- One sits on each end of a motor's stator stack and carries the end turns of twelve coils. Datum: motor axis and stack end face.
- Stack: twelve poles 6 mm wide, every 30°; shoe backs 26.5 mm out, yoke flats 37 mm out. Two slot corners, at 75° and 105° and 38.3 mm out, have notches of 1 mm radius.
- Coils: 18 turns of 1 mm wire, up to 8.7 mm above the face, pulled tight over each pole.
- Coil ends stand, across and along each pole, at (−4.5, 35.5) and (6.6, 34.4).
- At one end a ring board, 52 to 77 mm across, lies 9 mm above the face. It has 1.6 mm wide slots, open at its outer edge, with their round ends centred 38.1 mm out at 45°, 135° and 255°.
- A bearing hub fills the middle to 25.5 mm radius.
- 10,000 a year, fitted by hand.

Wire pulled over a square steel edge would lose its enamel, so every pole gets a round saddle of 3.95 mm radius. I hollow the saddles to keep the walls near 0.8 mm. PA6-GF30 is stiff enough for the winding pull, and the V0 grade resists burning.

Sleeves reach 3 mm into the slots with 0.15 mm of play. A cheek 7 mm high stops the turns from sliding inward; the outer rim is 9 mm high and lifts the board clear of them. Two ribs per pole hold the coil ends in line with the board's holes.

Two small lugs fit the notches and set the angle. Three 1.3 mm pegs at uneven angles let the board go on one way only. Everything draws along the axis, so a two-plate mould does, and one tool serves both ends.

CAD program (CadQuery, mm):

```python
"""Coil insulator."""

import math
import cadquery as cq

POLES = 12
POLE_W, SHOE_BACK, YOKE = 6, 26.5, 37
INSULATOR_WALL, INSULATOR_PLAY, SLEEVE, RIM_H, CHEEK_H, CHEEK_W = 0.8, 0.15, 3, 9, 7, 11.2
WIRE_D = 1
WIRE_PITCH = 1.07
COIL_OUTER = YOKE - INSULATOR_PLAY - INSULATOR_WALL - WIRE_PITCH / 2
COIL_HALF = POLE_W / 2 + INSULATOR_PLAY + INSULATOR_WALL + WIRE_D / 2 + 0.02
COIL_ENDS = [(-COIL_HALF, COIL_OUTER), (COIL_HALF + 2 * WIRE_PITCH, COIL_OUTER - WIRE_PITCH)]
SLOT_CORNER = YOKE / math.cos(math.pi / POLES)
KEY_SLOTS, KEY_NOTCH_R = (75, 105), 1  # the two slots whose notches clock an insulator
PEG_ANGLES, PEG_CIRCLE, PEG_D, PEG_H = (45, 135, 255), 38.1, 1.3, 2  # unevenly spaced, so the connection board goes on one way only
DRAFT = 0.6


def polar(radius, degrees):
    return radius * math.cos(math.radians(degrees)), radius * math.sin(math.radians(degrees))


def dodecagon(apothem, z=0):
    return (
        cq.Workplane("XY", origin=(0, 0, z))
        .transformed(rotate=(0, 0, 180 / POLES))
        .polygon(POLES, 2 * apothem / math.cos(math.pi / POLES))
    )


def pole_cap():
    """The insulator's saddle and inner cheek on the pole that lies on the x axis."""
    inner, outer = SHOE_BACK + INSULATOR_PLAY, YOKE - INSULATOR_PLAY
    r = POLE_W / 2 + INSULATOR_PLAY + INSULATOR_WALL
    cheek = (
        cq.Workplane("XY", origin=(inner + INSULATOR_WALL / 2 - 0.2, 0, 0))
        .sketch()
        .rect(INSULATOR_WALL + 0.4, CHEEK_W)
        .vertices()
        .fillet(0.3)
        .finalize()
        .extrude(CHEEK_H, taper=DRAFT)
    )
    return (
        cq.Workplane("YZ", origin=(inner, 0, 0))
        .moveTo(-r, -SLEEVE)
        .lineTo(r, -SLEEVE)
        .lineTo(r, 0)
        .threePointArc((0, r), (-r, 0))
        .close()
        .extrude(outer - inner)
        .union(cheek)
    )


def pole_hollow():
    """What the pole and the hollow of its saddle take out of the insulator."""
    r = POLE_W / 2 + INSULATOR_PLAY
    inner, outer = SHOE_BACK + INSULATOR_PLAY + INSULATOR_WALL, YOKE - INSULATOR_PLAY - INSULATOR_WALL
    ends = (
        cq.Workplane("XZ")
        .polyline([(inner, 0), (outer, 0), (outer - 0.1, r + 1), (inner + 0.1, r + 1)])
        .close()
        .extrude(POLE_W, both=True)
    )
    pole = cq.Workplane("XY").box(20, 2 * r, 2 * SLEEVE).translate((YOKE - 5, 0, -SLEEVE))
    return (
        cq.Workplane("YZ", origin=(inner, 0, 0))
        .circle(r)
        .extrude(outer - inner)
        .intersect(ends)
        .union(pole)
    )


def rib(x0, x1, y0, y1):
    """A drafted upright on the rim, as tall as the rim."""
    return (
        cq.Workplane("XY", origin=((x0 + x1) / 2, (y0 + y1) / 2, 0))
        .rect(x1 - x0, y1 - y0)
        .extrude(RIM_H, taper=DRAFT)
    )


def end_seats():
    """Two ribs on the rim, beside the pole that lies on the y axis: each coil end stands in the corner of one."""
    rim = YOKE - INSULATOR_WALL / 2
    (start, start_y), (end, end_y) = COIL_ENDS
    r = WIRE_D / 2 + 0.03
    return (
        rib(end - 0.3, end + r + 1, end_y + r, rim)
        .union(rib(end + r, end + r + 1, end_y - r, rim))
        .union(rib(start - r - 1, start - r, start_y - r, rim))
    )


def make_coil_insulator():
    inside = YOKE - INSULATOR_PLAY - INSULATOR_WALL
    inside_top = inside + RIM_H * math.tan(math.radians(DRAFT))
    cap, hollow, seats = pole_cap(), pole_hollow(), end_seats()

    part = dodecagon(YOKE + 0.6).extrude(RIM_H, taper=DRAFT)
    part = part.union(dodecagon(YOKE - INSULATOR_PLAY, -SLEEVE).extrude(SLEEVE))
    part = part.union(
        cq.Workplane("XY", origin=(0, 0, -SLEEVE))
        .pushPoints([polar(SLOT_CORNER, angle) for angle in KEY_SLOTS])
        .circle(KEY_NOTCH_R - INSULATOR_PLAY)
        .extrude(SLEEVE)
    )
    for angle in PEG_ANGLES:
        peg = cq.Solid.makeCone(PEG_D / 2, PEG_D / 2 - 0.1, PEG_H, cq.Vector(*polar(PEG_CIRCLE, angle), RIM_H))
        part = part.union(cq.Workplane(obj=peg))

    part = part.cut(dodecagon(inside_top, RIM_H).extrude(-RIM_H, taper=DRAFT))
    part = part.cut(dodecagon(inside, -SLEEVE).extrude(SLEEVE))

    turns = [i * 360 / POLES for i in range(POLES)]
    for turn in turns:
        part = part.union(cap.rotate((0, 0, 0), (0, 0, 1), turn))
        part = part.union(seats.rotate((0, 0, 0), (0, 0, 1), turn))
    for turn in turns:
        part = part.cut(hollow.rotate((0, 0, 0), (0, 0, 1), turn))
    return part


result = make_coil_insulator()
```
